- Forms the end of a gearbox's output shaft that faces away from the wheel.
- Datum: gearbox seam on the shaft's axis; z positive away from the wheel, mm.
- A steel pin, 2 × 22, from z −11 to 11, joins this part to the output gear, whose face is at z −5.55.
- An acetal gear with a 4.0 bore turns freely on this part from z −5.4 to 1.3, 600 rpm faster than it. Tooth forces on it reach 2.2 and 5 N.
- The housing wall runs from z 8.1 to 9.4, with a 5.6 bore.
- A crown gear passes within 2.9 of the axis between z 1.65 and 4.3.
- The far end, to z 18.3, must take discs made for a shaft 5.4 across and 3.7 over two flats.
- While the wheel is pushed on, a thumb presses this end with up to 80 N.
- Greased, indoors; 20,000 a year.

Four jobs share one axis: bearing, spindle, stop and shaft end. PA6 runs well against the acetal gear, and moulding forms every step at once.

The spindle is 3.8 mm, which gives the gear 0.2 mm of clearance. It ends on the output gear's face, and a 5 mm shoulder starts at z 1.45. These two faces set the gear's end play at 0.3 mm, whatever the pin's length. The shoulder stays nearly 0.4 mm clear of the crown gear. The 9 mm thrust flange sits beyond that gear, at z 6.8 to 7.95.

The pin slides through a tapered bore in the spindle and is tight only beyond about z 4.4, mainly in the straight 1.95 mm bore from z 6.8 to 11. A smaller 1.6 mm hole stops it there.

The thumb's 80 N passes through the spindle's end ring, 3.2 mm outside and 2.6 mm inside its chamfers: 80 / 2.73 = 29 MPa, which PA6 bears briefly.

CAD program (FreeCAD, mm):

```python
"""Inner stub. Its spindle carries the first gear and is the stop for the output gear, so that the pin's length sets no play."""

import FreeCAD as App
import Part
from FreeCAD import Vector
from math import radians, sqrt, tan

DRAFT = 0.6
LEAD_IN = 0.3
BOX_HALF = 9.4
BOX_WALL = 1.3
ROOM_HALF = BOX_HALF - BOX_WALL
SHAFT_D, SHAFT_FLATS, SHAFT_END = 5.4, 3.7, 18.3  # TT gearmotor's output shaft
JOURNAL_END = 9.9
PRESS = 0.05
PIN_D = 2.0
AXLE_PIN_L = 22.0
SPINDLE_D, SHOULDER_D, SHAFT_HOLE_D = 3.8, 5.0, 1.6
END_PLAY = 0.15
FIRST_Z0 = -1.3
OUTPUT_Z0 = 5.55
FLANGE_D, FLANGE_Z = 9.0, -6.8


def drafted(r, depth):
    """The radius at the mouth of a drafted hole that has radius r at its bottom."""
    return r + depth * tan(radians(DRAFT))


def mouth(d, z):
    """The lead-in of a bore of diameter d that runs upward from a face at height z."""
    return Part.makeCone(d / 2 + LEAD_IN, d / 2, LEAD_IN, Vector(0, 0, z))


def flatted(d, flats, z):
    """A circle with two flats, which face +Y and -Y, at height z."""
    r, y = d / 2, flats / 2
    x = sqrt(r**2 - y**2)
    a, b, c, e = Vector(x, -y, z), Vector(x, y, z), Vector(-x, y, z), Vector(-x, -y, z)
    return Part.Wire([
        Part.Arc(a, Vector(r, 0, z), b).toShape(),
        Part.LineSegment(b, c).toShape(),
        Part.Arc(c, Vector(-r, 0, z), e).toShape(),
        Part.LineSegment(e, a).toShape(),
    ])


def shaft_end():
    """The TT gearmotor's 5.4 x 3.7 shaft end, with its draft."""
    sections = []
    for z in (JOURNAL_END, SHAFT_END):
        thinner = 2 * drafted(0, z - JOURNAL_END)
        sections.append(flatted(SHAFT_D - thinner, SHAFT_FLATS - thinner, z))
    return Part.makeLoft(sections, True)


def stub(start):
    """Thrust flange, journal and flatted end of the output, with the seat for its pin."""
    base = Vector(0, 0, start)
    flange = Part.makeCylinder(FLANGE_D / 2, ROOM_HALF - END_PLAY - start, base)
    journal = Part.makeCylinder(SHAFT_D / 2, JOURNAL_END - start, base)
    end = flange.fuse(journal).removeSplitter()
    tip = shaft_end()
    tip = tip.makeChamfer(0.4, [e for e in tip.Edges if e.CenterOfMass.z > SHAFT_END - 0.01])
    end = end.fuse(tip).removeSplitter()
    return end.cut(Part.makeCylinder((PIN_D - PRESS) / 2, AXLE_PIN_L / 2))


shoulder, seat, tight = END_PLAY - FIRST_Z0, -FLANGE_Z, (PIN_D - PRESS) / 2
bottom = Vector(0, 0, -OUTPUT_Z0)

end = Part.makeCylinder(SPINDLE_D / 2, OUTPUT_Z0 + shoulder, bottom)
end = end.makeChamfer(LEAD_IN, [e for e in end.Edges if e.CenterOfMass.z < -OUTPUT_Z0 + 0.01])
end = end.fuse(Part.makeCone(SHOULDER_D / 2, drafted(SHOULDER_D / 2, seat - shoulder), seat - shoulder,
                             Vector(0, 0, shoulder)))
# the pin slides through the spindle, and is tight beyond it
end = end.cut(Part.makeCone(drafted(tight, OUTPUT_Z0 + seat), tight, OUTPUT_Z0 + seat, bottom))
end = end.cut(mouth(PIN_D, -OUTPUT_Z0))
end = end.fuse(stub(seat)).removeSplitter()
end = end.cut(Part.makeCylinder(SHAFT_HOLE_D / 2, SHAFT_END + 1))  # the standard shaft's screw hole

result = end
Part.show(result)
```
